Behind a sweeper's roller a sheet-metal wall ends 70 mm above the ground. Something must close that gap across the tunnel, so that litter and air don't escape rearward, yet give way over stones and paving edges.

Take the tunnel's centre line and the ground as datum. The side walls stand at ±230 mm. The wall has four M4 screws at ±60 and ±180 mm, 80 mm above the ground, and a 16 mm high steel strap spreads their clamping. The roller's bristles pass 17 mm in front of the wall.

The lower edge will wear on grit, and the fitter should be able to make up several millimetres before replacing anything. It works in rain and sun from 0 to 35 °C. One per machine, 200 a year.

A soft strip does the job: 3 mm EPDM, which stands sun and water and bends over stones. It is 456 mm wide, 2 mm clear of each side wall, and hangs to 2 mm above the ground, so it doesn't rub on flat paving.

For wear, the four screw holes are upright slots, 4.5 × 12.5 mm. New, the screws sit at the slots' lower ends; slackened, the strip can drop 8 mm. Its top edge starts 16 mm above the screws, so after the full drop it still fills the strap's upper half.

Strip, 2 mm strap and low screw heads take about 7 mm of the 17 in front of the wall, clear of the bristles.

The outline is flat with 3 mm corners, so a steel-rule die cuts edge and slots in one stroke. At 200 a year such a die is cheap enough.

The model, in FreeCAD:

```python
"""Rear flap. x runs across from the tunnel's centre line, y up from the line of the screws, 80 mm above the ground, and z forward from the wall."""

import FreeCAD as App
import Part
from FreeCAD import Vector

CLEAR = {3: 3.4, 4: 4.5, 5: 5.5, 6: 6.6, 8: 9, 12: 12.5}


def mirrored(*values):
    return [s * v for v in values for s in (1, -1)]


FLAP_W, FLAP_Z, FLAP_X, FLAP_T, FLAP_SETTING, FLOOR_GAP = 456, 80, (60, 180), 3, 8, 2
STRAP = 16


def rounded_box(width, depth, height, radius, corner):
    """A box from its low corner, with its upright edges rounded."""
    box = Part.makeBox(width, depth, height, corner)
    return box.makeFillet(radius, [e for e in box.Edges if e.BoundBox.ZLength > height / 2])


bottom, top = FLOOR_GAP - FLAP_Z, STRAP / 2 + FLAP_SETTING
screws = mirrored(*FLAP_X)
thickness = FLAP_T

part = rounded_box(FLAP_W, top - bottom, thickness, 3, Vector(-FLAP_W / 2, bottom, 0))
slots = [
    rounded_box(CLEAR[4], FLAP_SETTING + CLEAR[4], thickness + 2, 2, Vector(x - CLEAR[4] / 2, -CLEAR[4] / 2, -1))
    for x in screws
]

result = part.cut(slots)
Part.show(result)
```
